- Closes the forward end of an underwater vehicle's dry electronics housing and passes its signal leads.
- Tube: aluminium, bore 200 H8, outside 230, with six M5 threads on a 215 circle in its end face.
- Ten bulkhead sockets, thread 1/2-20 UNF with 12 long stems, each sealing on a flat face. Their plugs are 22 across and are locked by hand.
- Inside, an electronics tray hangs on two M5 screws, 25 either side of the middle and 65 below the axis. Its bar lies against a flat face 22 in from the tube's end.
- A zinc anode, 50 across, mounts outside with one M6.
- Sea water at 1,500 m: 15.1 MPa outside, air inside.
- It must come off for service without levers.
- One a year.

At 15.1 MPa the cap is a round plate held at its rim. With a 24 flange and a 22 spigot it is 46 thick, and bending at its centre is 1.25 × 15.1 × (100 / 46)² = 89 MPa. The closest ports are 45 apart; their 12.7 threads leave 72% of the metal, which gives about 124 MPa. 6061-T6 yields at about 275, and it matches the tube, so neither makes the other corrode.

I turn it, then drill it. The spigot fits the bore at f7 and carries two O-rings of 3.53 cord in grooves that squeeze them by 20%. The second ring backs up the first.

The ports stand in rows of three, four and three, with at least 23 between plugs for fingers. Each is threaded 15 deep from the flat outer face. Six plain holes take the tube's screws. Two more are threaded M5, so screws can jack the cap off against the tube's end. The tray and anode threads are blind and never break through.

The part in CadQuery (millimetres):

```python
"""Connector cap."""

import cadquery as cq

HOUSING_R = 115
HOUSING_BORE_R = 100
CAP_T = 24
SPIGOT_L = 22
GROOVE_W = 4.8
GROOVE_DEPTH = 2.8
GROOVE_Z = [-6, -15]
CAP_PORTS = [(-45, 60), (0, 60), (45, 60), (-69, 20), (-23, 20), (23, 20), (69, 20), (-45, -20), (0, -20), (45, -20)]
ANODE_AT = (0, -58)
PORT = 12.7
TRAY_TOP = -45
TRAY_T = 10
TRAY_BAR = 20
PITCH = {3: 0.5, 4: 0.7, 5: 0.8, 6: 1, 8: 1.25, 10: 1.5, 12: 1.75, PORT: 1.27}
TAP_DRILL = {3: 2.5, 4: 3.3, 5: 4.2, 6: 5, 8: 6.8, 10: 8.5, 12: 10.2, PORT: 11.5}
CLEAR = {3: 3.4, 4: 4.5, 5: 5.5, 6: 6.6, 8: 9, 10: 11}
SIDES = (1, -1)  # port, starboard

CAP_INSIDE = [(s * 25, TRAY_TOP - TRAY_T - TRAY_BAR / 2) for s in SIDES]


def end_cap(r, bore, thick, screw):
    """A flange with a spigot (f7 in H8), two O-ring grooves, and two threads for jacking screws."""
    fit, root = bore - 0.04, bore - GROOVE_DEPTH
    grooves = [p for z in reversed(GROOVE_Z) for p in ((fit, z - GROOVE_W / 2), (root, z - GROOVE_W / 2), (root, z + GROOVE_W / 2), (fit, z + GROOVE_W / 2))]
    section = [(0, -SPIGOT_L), (fit - 0.6, -SPIGOT_L), (fit, 1.5 - SPIGOT_L), *grooves, (fit, 0), (r, 0), (r, thick - 0.5), (r - 0.5, thick), (0, thick)]
    top = cq.Workplane("XY", origin=(0, 0, thick))
    return (
        cq.Workplane("XZ")
        .polyline(section)
        .close()
        .revolve(360, (0, 0), (0, 1))
        .copyWorkplane(top)
        .polarArray((r + bore) / 2, 0, 360, 6)
        .hole(CLEAR[screw])
        .copyWorkplane(top)
        .polarArray((r + bore) / 2, 30, 360, 2)
        .hole(screw)
    )


top = cq.Workplane("XY", origin=(0, 0, CAP_T))
inside = cq.Workplane("XY", origin=(0, 0, -SPIGOT_L))

result = (
    end_cap(HOUSING_R, HOUSING_BORE_R, CAP_T, 5)
    .copyWorkplane(top)
    .pushPoints(CAP_PORTS)
    .cboreHole(TAP_DRILL[PORT], PORT, 15)
    .copyWorkplane(inside)
    .pushPoints(CAP_INSIDE)
    .circle(5 / 2)
    .cutBlind(12)
    .copyWorkplane(inside)
    .pushPoints(CAP_INSIDE)
    .circle(TAP_DRILL[5] / 2)
    .cutBlind(12 + 2 * PITCH[5])
    .copyWorkplane(top)
    .pushPoints([ANODE_AT])
    .cboreHole(TAP_DRILL[6], 6, 12, 12 + 2 * PITCH[6])
)
```
